- Keeps the windings off the end of a motor's steel core. Heights are from the core's end face, radii from its axis.
- Core: 18 teeth, 4.2 wide with a 0.2 film on each flank, running out to radius 31.7. Slot bottoms lie at radius 19.1. Three 1.6 holes on a 38.2 circle, each on the centre line of a tooth, six teeth apart.
- A metal rim of 33.96 diameter stands up to 0.5 out of the core's bore.
- Each tooth is wound under tension with 0.96 mm wire, between radii 19.7 and 29.4.
- Other such wires run round over the yoke and must not slip inward onto the rim.
- A 0.5 mm cord has to pass under a finished coil's end.
- Magnets turn at radius 32.2, up to the core's end. From +0.5 a turning wall follows, at radius 32.3, which leans in to 31.9 at +3.
- Windings reach about 110 °C.
- 40,000 a year.

Wire drawn tight over a square steel edge would cut its enamel, so each tooth gets a half-round cap of radius 2.3: half the tooth plus its film. The wire leaves the flank and goes over without a step. Eighteen caps, a yoke ring and all guides come as one moulding in glass-filled nylon. Everything rises from the core face, where the mould parts; only three 1.4 pegs go down, into the core's holes.

A cheek 1 thick and 2.9 high closes each cap at radius 30.2, so the outermost turn can't slide off. It ends at 31.2, which leaves over 0.6 to the wall that turns round it.

The yoke ring is 1 thick, with a 34.2 bore that clears the rim. On its inner edge stand 18 posts, 0.8 high, against which the wires over the yoke are pulled. A channel 1.6 wide along each cap lets the cord pass under the coil.

The part in CadQuery (millimetres):

```python
"""End insulator. Lies on an end of the core and covers the yoke; the wire is drawn over its round caps."""

import math
import cadquery as cq

EDGE = 0.3
SLOTS = 18
CORE_D = 63.4
TOOTH_W = 4.2
SLOT_TOP = 30.1
PEGS = 3
PEG_D = 1.4
PEG_L = 2
PEG_CIRCLE = 38.2
PEG_ANGLE = 90
LINER_T = 0.2
INSULATOR_BORE, INSULATOR_AF, INSULATOR_T, CHEEK_R, CHEEK_T = 34.2, 39.4, 1, 3, 1
POST_W, POST_T, POST_H, CHANNEL_W = 2.4, 0.8, 0.8, 1.6  # posts guide the jumpers; the channel lets a lacing pass under a coil's end
SLOT_PITCH = 360 / SLOTS
CHEEK_X = SLOT_TOP + 0.1
CAP_R = TOOTH_W / 2 + LINER_T
CAP_X = INSULATOR_AF / 2 - 0.3


def half_round(x, r, length):
    return (
        cq.Workplane("YZ", origin=(x, 0, 0))
        .moveTo(-r, 0)
        .threePointArc((0, r), (r, 0))
        .close()
        .extrude(length)
    )


channel = (
    cq.Workplane("XY")
    .box(CORE_D, CHANNEL_W, CHEEK_R, centered=(True, True, False))
    .translate((0, 0, INSULATOR_T))
)
tooth = (
    half_round(CAP_X, CAP_R, CHEEK_X - CAP_X)
    .union(half_round(CHEEK_X, CHEEK_R, CHEEK_T))
    .cut(channel)
)
teeth = (
    cq.Workplane("XY")
    .polarArray(0, SLOT_PITCH / 2, 360, SLOTS)
    .eachpoint(lambda loc: tooth.val().moved(loc))
)

posts = (
    cq.Workplane("XY")
    .polarArray(INSULATOR_BORE / 2, SLOT_PITCH / 2, 360, SLOTS)
    .rect(2 * POST_T, POST_W)
    .extrude(INSULATOR_T + POST_H)
    .edges("|Z")
    .fillet(EDGE)
)
bore = cq.Workplane("XY").circle(INSULATOR_BORE / 2).extrude(INSULATOR_T + POST_H)
pegs = (
    cq.Workplane("XY")
    .polarArray(PEG_CIRCLE / 2, PEG_ANGLE, 360, PEGS)
    .circle(PEG_D / 2)
    .extrude(-PEG_L)
)

insulator = (
    cq.Workplane("XY")
    .polygon(SLOTS, INSULATOR_AF / math.cos(math.pi / SLOTS))
    .extrude(INSULATOR_T)
    .rotate((0, 0, 0), (0, 0, 1), SLOT_PITCH / 2)
    .union(posts)
    .cut(bore)
    .union(teeth)
    .union(pegs)
)

result = insulator
```
